Heat from a bench heater's plate must be kept out of the metal floor below it. At 120 °C above and about 60 °C on the floor, no more than 15 W should pass this way.

The board is bonded under a flat steel plate, 150 x 94 mm, whose underside is 5 mm above the floor. The hot plate on top of it is 164 x 124 mm. Measured from the steel plate's centre, six screws stick out of its underside by 2.2 mm, with washers 7 mm across, at 0 and ±55 mm lengthwise and ±26 mm across. Four plastic legs, 7 mm thick, pass down to the floor at ±68 and ±57.5 mm. The floor is flat for 61 mm either side of the middle and then rises at 32°.

In a fault the plate reaches 150 °C. We build 3,000 heaters a year, with one board in each.

Of the 5 mm I give 4 to ceramic fibre board and leave 1 mm of air, so the board never touches the floor and tolerances have somewhere to go.

With 0.06 W/m K for the board and 0.03 for the air, the resistance is 0.067 + 0.033 = 0.1 m² K/W. Over 0.0177 m² and 60 K that passes about 11 W, inside the 15 W asked.

The outline is 146 x 124 mm, as wide as the hot plate. Its corners are notched by 10 x 9 mm, which clears the legs by at least 1 mm. Holes of 8 mm go round the 7 mm washers, so the board lies flat on the steel and the screws don't hold it off.

Everything is cut through one thickness, so a laser makes it in a single pass from flat board, with no tool.

The part in FreeCAD (millimetres):

```python
"""Insulation."""

import FreeCAD as App
import Part
from FreeCAD import Vector

PLATE = (164, 124)
CLAMP_PITCH = (55, 52)
CLAMP_HOLES = [(i * CLAMP_PITCH[0], s * CLAMP_PITCH[1] / 2) for i in (-1, 0, 1) for s in (1, -1)]
MAT, MAT_T, MAT_HOLE, MAT_NOTCH = (146, PLATE[1]), 4, 8, (10, 9)


def mat_corners():
    """The floor insulation's outline, notched at the four plastic legs."""
    (x, y), (dx, dy) = (v / 2 for v in MAT), MAT_NOTCH
    quarter = [(x, y - dy), (x - dx, y - dy), (x - dx, y)]
    half = [*quarter, *[(-u, v) for u, v in reversed(quarter)]]
    return [*half, *[(-u, -v) for u, v in half]]


corners = [Vector(x, y, 0) for x, y in mat_corners()]
outline = Part.makePolygon([*corners, corners[0]])
mat = Part.Face(outline).extrude(Vector(0, 0, MAT_T))
holes = [Part.makeCylinder(MAT_HOLE / 2, MAT_T, Vector(x, y, 0)) for x, y in CLAMP_HOLES]
mat = mat.cut(holes)

result = mat
Part.show(result)
```
